One hand must open a spring clamp by swinging this part up 90 degrees. It turns on an 8 mm axle in a bush 12 mm in diameter and 12 mm long, inside a 12.4 mm slot whose roof, 11 mm above the axle, must stop it at both ends. A 6 mm roller stands 40 mm below the axle; it has to rise 18 mm while its load grows from 55 to 122 N, and then stay up. When the part is down it must not touch the roller, which shakes 3 mm each way along the axle. A sprung 2.5 mm ball above the axle, its tip 9.5 mm from the centre, should click at both ends. The hand gives at most 30 N, about 100 mm in front, on a bought flat grip with a 4 × 12 mm opening whose line lies 37 mm below the axle. Need: 360 a year.

A flat plate can be lever, cam and stop at once. I laser cut it from 4 mm 304 stainless, which fills the grip's opening, then mill the cam window and the bush's seat to size.

The window's outer flank guides the roller's centre from 42 to 22 mm from the axle. The first 2 mm are free, so the closed lever stands clear of the roller, and the other 18 mm are the lift. The cam is steepest at the start, where the springs are weakest. The heaviest moment comes about 15 degrees up: 74 N × 25 mm ÷ 100 mm = 18.5 N at the hand, plus friction. It passes its crest 5 degrees before the end, so the load itself then holds the lever up.

Two shoulders, each 11 mm from the axle and at right angles, meet the roof at the two ends. Two notches in the hub take the ball.

The weakest section is the 3.8 mm web outside the window. Halfway up, the springs give 109 N and the flank leans 23.3 degrees, so the roller presses on it with 109 ÷ cos 23.3° = 119 N, 20 mm from the rear end of its 53 mm span. Even if both ends were free to turn, that makes 119 × 33 × 20 ÷ 53 ÷ 9.6 mm³ = 154 MPa, and 304 yields at about 205 MPa.

CAD program (OpenSCAD, mm):

```openscad
// Lever. About its pivot, closed. Once it is raised 4 degrees, the outer flank of its window takes the clamp's roller.

$fn = 96;

PIVOT_Z = 190;
LEVER_T = 4;
LEVER_HUB = 10;
LEVER_DROP = 37;
LEVER_REACH = 114;
LEVER_W = 12;
GRIP_FROM = 18;
LEVER_STOP = 11;  // its two shoulders meet the roof of the slot
LEVER_BUSH = [12, 12];
LEVER_SWING = 90;
PIN_Z = 150;
ROLLER = [4.06, 6, 12];
CAM_THROW = 35.1;  // the cam passes its crest 5 degrees before the lever stands upright
CAM_PAST = 5;
CAM_PLAY = 0.4;
CAM_RELIEF = 2;
CAM_OVERRUN = 2.5;
CAM_WIDTH = 14;
CAM_STEPS = 64;
BALL_D = 2.5;
BALL_DIP = 0.5;
GRIP_FILLET = 0.9;

cam_centre = CAM_THROW * [cos(180 - CAM_PAST), sin(180 - CAM_PAST)];
cam_radius = norm([0, PIN_Z - CAM_RELIEF - PIVOT_Z] - cam_centre) - CAM_PLAY / 2;

// A point of the cam's arc, from the pivot with the lever closed: -90 lies below the pivot, 0 behind it.
function cam_point(angle) =
    let (way = [cos(angle), sin(angle)], along = cam_centre * way)
    way * (along + sqrt(pow(cam_radius, 2) - cam_centre * cam_centre + pow(along, 2)));

function bearing(p) = atan2(p[1] - cam_centre[1], p[0] - cam_centre[0]);

upper = LEVER_W / 2 - LEVER_DROP;
lower = -LEVER_W / 2 - LEVER_DROP;
arc_start = cam_point(-LEVER_SWING - CAM_OVERRUN);
arc_end = cam_point(CAM_OVERRUN);
stop = LEVER_STOP;
notch = LEVER_HUB - BALL_DIP + BALL_D / 2 + 0.25;

// The cam's arc from start to end, moved outwards by out.
function cam_arc(out = 0) =
    let (from = bearing(arc_start), to = bearing(arc_end))
    [for (i = [0:CAM_STEPS])
        let (a = from + (to - from) * i / CAM_STEPS)
        cam_centre + (cam_radius + out) * [cos(a), sin(a)]];

// Round-ended slot between two points.
module slot(a, b, width) {
    hull()
        for (p = [a, b])
            translate(p) circle(d = width);
}

module cam_band() {
    inner = cam_arc(-CAM_WIDTH / 2);
    polygon(concat(cam_arc(CAM_WIDTH / 2), [for (i = [CAM_STEPS:-1:0]) inner[i]]));
    for (p = [arc_start, arc_end])
        translate(p) circle(d = CAM_WIDTH);
}

module cam_window() {
    offset(r = (ROLLER[1] + CAM_PLAY) / 2)
        polygon(concat(cam_arc(), [[arc_start[0], -arc_end[0]]]));
}

module web() {
    polygon(concat(
        [[-8, -4], [-stop, -6], [-stop, -stop], [1 - GRIP_FROM, -22]],
        [for (a = [0:-5:-90])
            [1 - GRIP_FROM - GRIP_FILLET, upper + GRIP_FILLET] + GRIP_FILLET * [cos(a), sin(a)]],
        [[-GRIP_FROM, upper], [-GRIP_FROM, lower], [arc_start[0], lower - 3]],
        cam_arc(),
        [[arc_end[0], 7], [stop, stop], [6, stop], [4, 8]]
    ));
}

module profile() {
    difference() {
        union() {
            circle(LEVER_HUB);
            cam_band();
            web();
            slot([-GRIP_FROM, -LEVER_DROP], [LEVER_W / 2 + 1.5 - LEVER_REACH, -LEVER_DROP], LEVER_W);
        }
        cam_window();
        circle(d = LEVER_BUSH[0]);
        for (p = [[0, notch], [-notch, 0]])  // detents, closed and open
            translate(p) circle(BALL_D / 2 + 0.25);
    }
}

rotate([90, 0, 90])
    linear_extrude(LEVER_T, center = true)
        profile();
```
